Inside the belly of a 16 kg drone, this part holds both landing legs, the autopilot's tray and a range sensor; 30 are needed a year. Measured from the centre plane, the wing's leading edge and the ground, each leg's axis enters at 22 mm out and 84.5 mm up, sloping 46° below level. The leg's root is an ellipse 45 mm fore and aft (from 46 to 1 mm ahead of the leading edge) by 13 mm, reaches 21 mm inward of that point, and is held by a lengthwise M4 bolt 10 mm inward. The tray stands on four M3 dampers, 58 mm square, centred 23 mm ahead at height 120. The sensor, 22 x 24 mm, looks down 38 mm behind at height 92. The belly has an opening 56 mm long below height 93, centred 23 mm ahead. A landing puts 350 N upward on each foot, 110 mm out along the leg.

Each leg brings about 350 N x cos 46° x 110 mm = 27 N m into a root only about 25 mm deep, so the sockets need a stiff block tied to the shell. Sockets at 46°, bosses and a curved belly pad in one piece suit sintered nylon at 30 a year.

Both sockets lie in blocks 21 mm thick, which leaves nearly 4 mm of wall on each flat side. Two 4 mm bulkheads, 62 mm apart over their outer faces, rise to the dampers' feet and spread the load into the fuselage along a bonded edge. The leg bolts run from the front bulkhead into threaded inserts in the rear one, so a leg can be changed through the fuselage's open front, with the nose off.

A 4 mm pad fills the belly's opening flush, with a 0.4 mm gap. The dampers screw into inserts in 9 mm bosses. Behind, a small block seats the sensor over a window, and a 6 mm hole lets the powder out.

The model, in CadQuery:

```python
"""Gear frame. Leg sockets, with a pad that lies flush in the belly"""

import math
import cadquery as cq

SIDES = (-1, 1)  # right, left
FAR = 2000  # reaches past any piece
GLUE = 0.1  # bond line
SEAM = 0.4  # gap round hatches and covers
M4_CLEAR = 4.5
INSERT_LENGTH = {3: 5, 4: 6, 5: 8}  # heat-set inserts, in holes of d + 1
FUSELAGE = (  # y, half width, belly, crown, fullness of the belly
    (-452, 13, 166, 192, 2), (-440, 22, 158, 203, 2), (-420, 33, 147, 218, 2.1), (-390, 46, 132, 237, 2.1),
    (-330, 62, 112, 260, 2.15), (-250, 74, 94, 283, 2.15), (-160, 83, 81, 301, 2.15), (-60, 86, 77, 308, 2.15),
    (50, 82, 85, 304, 2.15), (170, 72, 101, 289, 2.15), (300, 60, 116, 271, 2.15), (450, 49, 128, 251, 2.1),
    (620, 39, 137, 230, 2.1), (800, 32, 141, 212, 2), (1000, 27, 141, 197, 2), (1180, 23, 136, 184, 2),
    (1306, 20, 129, 171, 2), (1324, 16, 131, 165, 2), (1334, 9, 138, 157, 2))
CROWN = 2.3  # the crown is never fuller than this
SHELL = 1.3
GEAR_YS, GEAR_TOP, BELLY_PAD_TOP = (-54, 8), 120, 93
LEG_ROOT, LEG_SPLAY, LEG_TANG, LEG_BOLT = (22, 84.5), 46, 21, 10
LEG = ((-LEG_TANG, -46, -1, 13), (10, -46, -1, 13), (45, -37, 4, 12), (85, -19, 12, 10), (105, -6, 17, 8), (113, 3, 17, 6), (116, 8, 14, 3))  # along, front, back, thick
BOARD_PITCH = 58
RANGER_Y = 38
RANGER_SIZE = (22, 24, 16)


def on_leg(part, side):
    """The piece, moved from the leg's own frame to its place."""
    return part.rotate((0, 0, 0), (0, 1, 0), side * LEG_SPLAY).translate((side * LEG_ROOT[0], 0, LEG_ROOT[1]))


def polar(radius, degrees):
    return radius * math.cos(math.radians(degrees)), radius * math.sin(math.radians(degrees))


def about(middle, size):
    return middle - size / 2, middle + size / 2


def spaced(start, stop, step):
    count = max(math.ceil(abs(stop - start) / step), 2)
    return [start + (stop - start) * k / count for k in range(count + 1)]


def block(xs=(-FAR, FAR), ys=(-FAR, FAR), zs=(-FAR, FAR)):
    low = (min(xs), min(ys), min(zs))
    return cq.Workplane("XY", origin=low).box(
        max(xs) - low[0], max(ys) - low[1], max(zs) - low[2], centered=False)


def blend(rows, at):
    """The rows' values at a place, on curves that pass through them and never overshoot."""
    k = min(max(sum(row[0] <= at for row in rows) - 1, 0), len(rows) - 2)
    step = rows[k + 1][0] - rows[k][0]
    t = (at - rows[k][0]) / step
    values = []
    for column in range(1, len(rows[0])):
        rates = [(b[column] - a[column]) / (b[0] - a[0]) for a, b in zip(rows, rows[1:])]
        slopes = [rates[0], *(2 * p * q / (p + q) if p * q > 0 else 0 for p, q in zip(rates, rates[1:])), rates[-1]]
        values.append((1 + 2 * t) * (1 - t) ** 2 * rows[k][column] + t * t * (3 - 2 * t) * rows[k + 1][column]
                      + t * (1 - t) * step * ((1 - t) * slopes[k] - t * slopes[k + 1]))
    return values


def pod_sizes(rows, y, inset):
    """Half width, half height, widest line and belly fullness, that far under the skin."""
    half, low, high, belly = blend(rows, y)
    side, under, over, _ = [inset * math.hypot(1, (b - a) / 2) for a, b in zip(blend(rows, y - 1), blend(rows, y + 1))]
    return half - side, (high - over - low - under) / 2, (high - over + low + under) / 2, belly


def pod_edge(rows, y, inset, side):
    """One side of a section, from crown to belly."""
    half, tall, mid, belly = pod_sizes(rows, y, inset)
    points, count = [], 16
    for k in range(count + 1):
        up, out = polar(1, 180 * k / count)
        power = belly if up < 0 else min(belly, CROWN)
        reach = (abs(up) ** power + abs(out) ** power) ** (-1 / power)
        points.append(cq.Vector(side * half * reach * out, y, mid + tall * reach * up))
    pace = cq.Vector(side * half * math.pi / count, 0, 0)
    return cq.Edge.makeSpline(points, tangents=[pace, pace * -1], parameters=list(range(count + 1)), scale=False)


def pod(rows, y0, y1, inset=0, step=20):
    sections = [cq.Wire.assembleEdges([pod_edge(rows, y, inset, 1), pod_edge(rows, y, inset, -1)])
                for y in spaced(y0, y1, step)]
    return cq.Workplane(obj=cq.Solid.makeLoft(sections))


def damper_spots():
    return [(side * BOARD_PITCH / 2, sum(GEAR_YS) / 2 + way * BOARD_PITCH / 2) for way in SIDES for side in SIDES]


def ranger_seat():
    return round(blend(FUSELAGE, RANGER_Y)[1] + 8)


front, back = GEAR_YS
pad_top = BELLY_PAD_TOP - SEAM
pad_outline = block(
    (-100, 100), about((front + back) / 2, back - front - 6 - 2 * SEAM), (pad_top - 60, pad_top)
).edges("|X").fillet(5)
pad = pod(FUSELAGE, front, back).intersect(pad_outline).cut(pod(FUSELAGE, front - 1, back + 1, 4))

frame = block(ys=(front, front + 4), zs=(0, GEAR_TOP)).union(block(ys=(back - 4, back), zs=(0, GEAR_TOP)))
for side in SIDES:
    socket = block((side * -LEG_TANG - side * 2.5, side * 20), GEAR_YS, (-10.5, 10.5))
    frame = frame.union(on_leg(socket, side))
dampers = cq.Workplane("XY", origin=(0, 0, GEAR_TOP)).pushPoints(damper_spots())
frame = (
    frame.union(dampers.circle(9 / 2).extrude(-9))
    .union(block(about(0, RANGER_SIZE[0] + 4), about(RANGER_Y, RANGER_SIZE[1] + 2), (0, ranger_seat())))
    .union(block((-8, 8), (back - 1, RANGER_Y), (0, ranger_seat())))
    .intersect(pod(FUSELAGE, front - 6, RANGER_Y + 20, SHELL + GLUE))
    .union(pad)
)

_, leg_front, leg_back, leg_thick = LEG[0]
for side in SIDES:
    tang = (
        cq.Workplane("YZ", origin=(side * -LEG_TANG, (leg_front + leg_back) / 2, 0))
        .ellipse((leg_back - leg_front) / 2 + 0.15, leg_thick / 2 + 0.15)
        .extrude(side * 45)
    )
    bolt = (
        cq.Workplane("XZ", origin=(side * -LEG_BOLT, front - 1, 0))
        .circle(M4_CLEAR / 2)
        .extrude(-(back - front + 2))
    )
    thread = (
        cq.Workplane("XZ", origin=(side * -LEG_BOLT, back, 0))
        .circle((4 + 1) / 2)
        .extrude(INSERT_LENGTH[4] + 1.5)
    )
    for tool in (tang, bolt, thread):
        frame = frame.cut(on_leg(tool, side))

damper_threads = (
    cq.Workplane("XY", origin=(0, 0, GEAR_TOP))
    .pushPoints(damper_spots())
    .circle((3 + 1) / 2)
    .extrude(-(INSERT_LENGTH[3] + 1.5))
)
powder_hole = (  # lets the powder out
    cq.Workplane("XZ", origin=(0, front - 1, LEG_ROOT[1] + 3.5))
    .circle(6 / 2)
    .extrude(-(back - front + 2))
)
frame = (
    frame.cut(damper_threads)
    .cut(block(about(0, RANGER_SIZE[0] - 2), about(RANGER_Y, 12)))
    .cut(powder_hole)
)

result = frame
```
